- Needed: 200,000 a year of the last intermediate gear in a micro servo, the one that drives the output wheel.
- Datum: axis of its fixed 1.2 mm pin, z = 0 at the turning end face that it rests on; mm.
- Driver at 6.18: 13 teeth, module 0.2, shift +0.4, z -0.3 to 1.5; reduction 3.77.
- Output wheel, on the driver's axis: bronze, 31 teeth, module 0.3, shift -0.45, z 1.6 to 4.4; reduction 3.1.
- A fixed stop sits above at z 4.7. Round the upper part there is a room of radius 2.1.
- Load: 0.226 N m at the output when stalled, which is 48 N on the teeth. 310 rpm.
- Greased, indoors.

The 48 N on the last mesh shapes this gear. The ratio gives the pinion 10 teeth at module 0.3. With a form factor of 0.3 they bend at 48 / (2.8 x 0.3 x 0.3) = 190 MPa, which suits steel. A shift of +0.45 module just avoids undercut and leaves 0.63 mm round the bore.

The wheel has 49 teeth, is 10.0 mm across and 1.3 mm thick, and stays inside its driver's length and 0.3 mm under the output wheel. The pinion runs on to 4.55 mm, past the top of the output wheel, so the full 2.8 mm face stays in mesh. The stop above then leaves 0.15 mm of end play.

That length also gives a long bore, which keeps the gear upright although its load sits high. The bore is 1.22 mm, 0.02 mm over the pin. I mould it from metal powder in one piece with its module 0.2 wheel, size the bore and case-harden it.

The part in FreeCAD (millimetres):

```python
"""Third gear."""

import math
import FreeCAD as App
import Part
from FreeCAD import Vector

FLOOR_T = 0.8
LEAD_IN = 0.15
WIRE_D = 1.15
BOARD_T = 0.8
MOTOR_L = 12
DECK_T = 0.8
PAD_H = 0.15
BOARD_Z = FLOOR_T + WIRE_D
MOTOR_Z = BOARD_Z + BOARD_T + MOTOR_L
DECK_Z = MOTOR_Z + DECK_T


class Teeth:
    def __init__(self, module, count, shift, addendum, dedendum):
        self.module = module
        self.count = count
        self.shift = shift
        self.addendum = addendum
        self.dedendum = dedendum


PRESSURE_ANGLE, ROOT_FILLET = 20, 0.3
THIRD_WHEEL = Teeth(0.2, 49, -0.7, 1.2, 0.95)
THIRD_PINION = Teeth(0.3, 10, 0.45, 0.9, 1.3)
WHEEL_1_T, WHEEL_2_T, WHEEL_3_T, OUT_WHEEL_T, WHEEL_GAP = 0.7, 0.8, 1.3, 2.8, 0.3
END_PLAY = 0.15
RUNNING_PLAY = 0.02  # the middle of H7/f7 at these sizes
GEAR_1_Z = DECK_Z + PAD_H
GEAR_2_Z = GEAR_1_Z + WHEEL_1_T + WHEEL_GAP
GEAR_3_Z = GEAR_2_Z + WHEEL_2_T + WHEEL_GAP
OUT_Z = GEAR_3_Z + WHEEL_3_T + WHEEL_GAP
GEAR_3_H = OUT_Z + OUT_WHEEL_T + END_PLAY - GEAR_3_Z
PIN_D = 1.2
PIN_GEAR_BORE = PIN_D + RUNNING_PLAY


def polar(r, degrees):
    return Vector(r * math.cos(math.radians(degrees)), r * math.sin(math.radians(degrees)), 0)


def tip_radius(t):
    return t.module * (t.count / 2 + t.shift + t.addendum)


def gear_outline(t, first_tooth):
    """Involute teeth with rounded roots, the middle of one at the angle first_tooth."""
    alpha, step = math.radians(PRESSURE_ANGLE), 360 / t.count
    pitch = t.module * t.count / 2
    base, root, tip = pitch * math.cos(alpha), pitch + t.module * (t.shift - t.dedendum), tip_radius(t)
    thickness = t.module * (math.pi / 2 + 2 * t.shift * math.tan(alpha))

    def half_gap(r):
        roll = math.acos(base / max(r, base))
        return step / 2 - math.degrees(thickness / (2 * pitch) + math.tan(alpha) - alpha - math.tan(roll) + roll)

    radii = [root + (tip - root) * k / 6 for k in range(7)]
    flank = Part.BSplineCurve()
    flank.interpolate([polar(r, half_gap(r)) for r in radii])

    # The root fillet touches the flank at u and the root circle at foot
    fillet_r = ROOT_FILLET * t.module
    low, high = flank.FirstParameter, flank.LastParameter
    for _ in range(50):
        u = (low + high) / 2
        point, along = flank.getD1(u)
        along.normalize()
        centre = point + Vector(along.y, -along.x, 0) * fillet_r
        if centre.Length < root + fillet_r:
            low = u
        else:
            high = u
    foot = centre * (root / centre.Length)
    middle = centre + (point + foot - centre * 2).normalize() * fillet_r

    fillet_edge = Part.Arc(foot, middle, point).toShape()
    flank_edge = flank.toShape(u, flank.LastParameter)
    origin, across = Vector(0, 0, 0), Vector(0, 1, 0)
    tooth = [
        flank_edge.mirror(origin, across),
        fillet_edge.mirror(origin, across),
        Part.Arc(Vector(foot.x, -foot.y, 0), polar(root, 0), foot).toShape(),
        fillet_edge,
        flank_edge,
        Part.Arc(polar(tip, half_gap(tip)), polar(tip, step / 2), polar(tip, step - half_gap(tip))).toShape(),
    ]
    edges = [
        edge.rotated(origin, Vector(0, 0, 1), first_tooth + (k + 0.5) * step)
        for k in range(t.count)
        for edge in tooth
    ]
    return Part.Face(Part.Wire(edges))


wheel = THIRD_WHEEL
wheel_t = WHEEL_3_T
driver_side = 180
pinion = THIRD_PINION
height = GEAR_3_H
driven_side = 180
bore = PIN_GEAR_BORE

gear = gear_outline(wheel, driver_side + 180 / wheel.count).extrude(Vector(0, 0, wheel_t))
gear = gear.fuse(gear_outline(pinion, driven_side).extrude(Vector(0, 0, height))).removeSplitter()
gear = gear.cut(Part.makeCylinder(bore / 2, height))
gear = gear.cut(Part.makeCone(bore / 2 + LEAD_IN, bore / 2, LEAD_IN))

result = gear
Part.show(result)
```
